A sealed transformer has no expansion vessel: its tank walls must both cool the oil and swell as the oil warms. This part is the wall at one end of the tank.

- It covers an opening 438 mm wide and 520 mm high in a flat frame of 4 mm steel, and laps the frame by at least 5 mm all round.
- Room: 300 mm outward from the frame.
- Two 10 mm rods run across its outermost edge, their centres 2 mm inside the opening's top and bottom levels. They tie that edge together.
- Heat: about 530 W to still air, with the oil up to 60 K warmer than the air.
- Expansion: 2.4 litres, at no more than 23 kPa.
- Oil must circulate through it by its own warmth.
- Outdoors, -25 to 40 °C, with a pressure cycle at every change of load.
- 1,200 a year.

Cooling asks for area and expansion asks for thin, flat sides that can bow. Hollow fins give both. The wall is one S235 sheet, 1.2 mm thick, folded from coil into ten fins whose ends are welded shut. It is then painted.

Each fin is 210 mm deep and 520 mm high, so the wall offers 10 × 2 × 0.21 × 0.52 = 2.2 m², and 530 W makes 240 W/m². The rods bring the depth to 220 mm, inside the 300 mm allowed.

At 45 mm pitch the fins stand 35.6 mm apart for the air, with 7 mm of oil inside each. Ten take up 414 mm of the 438 mm opening; an eleventh would need 459 mm.

The thin sheet is what lets the wall breathe. At 2 mm it would be (2/1.2)³ = 4.6 times as stiff in bending. I estimate that this wall takes 3 litres at 23 kPa. Its life under repeated swelling has to be tested.

The flat margins lap the frame by 5 mm above and below and by 8 mm at the sides.

CAD program (CadQuery, mm):

```python
"""End fin wall. z = 0 is the sheet's lower edge, 5 mm below the opening; y = 0 is the frame's outer face, and the fins point toward +y."""

import cadquery as cq

FIN_PITCH = 45
FIN_DEPTH = 210
FIN_H = 520
FIN_SHEET, FIN_GAP, FIN_NOSE, FIN_LAP = 1.2, 7, 2.5, 5
FIN_W = FIN_GAP + 2 * FIN_SHEET
END_FINS = 10
END_MARGIN = 20
count = END_FINS
margin = END_MARGIN

fins = (
    cq.Workplane("XY", origin=(0, FIN_DEPTH / 2, FIN_LAP))
    .rarray(FIN_PITCH, 1, count, 1)
    .rect(FIN_W, FIN_DEPTH)
    .extrude(FIN_H)
    .edges("|Z and >Y")
    .fillet(FIN_NOSE)
)

gaps = (
    cq.Workplane("XY", origin=(0, (FIN_DEPTH - FIN_SHEET) / 2, FIN_LAP + FIN_SHEET))
    .rarray(FIN_PITCH, 1, count, 1)
    .rect(FIN_GAP, FIN_DEPTH - FIN_SHEET)
    .extrude(FIN_H - 2 * FIN_SHEET)
    .edges("|Z and >Y")
    .fillet(FIN_NOSE - FIN_SHEET)
)

result = (
    cq.Workplane("XY")
    .box(
        (count - 1) * FIN_PITCH + FIN_W + 2 * margin,
        FIN_SHEET,
        FIN_H + 2 * FIN_LAP,
        centered=(True, False, False),
    )
    .union(fins)
    .cut(gaps)
)
```
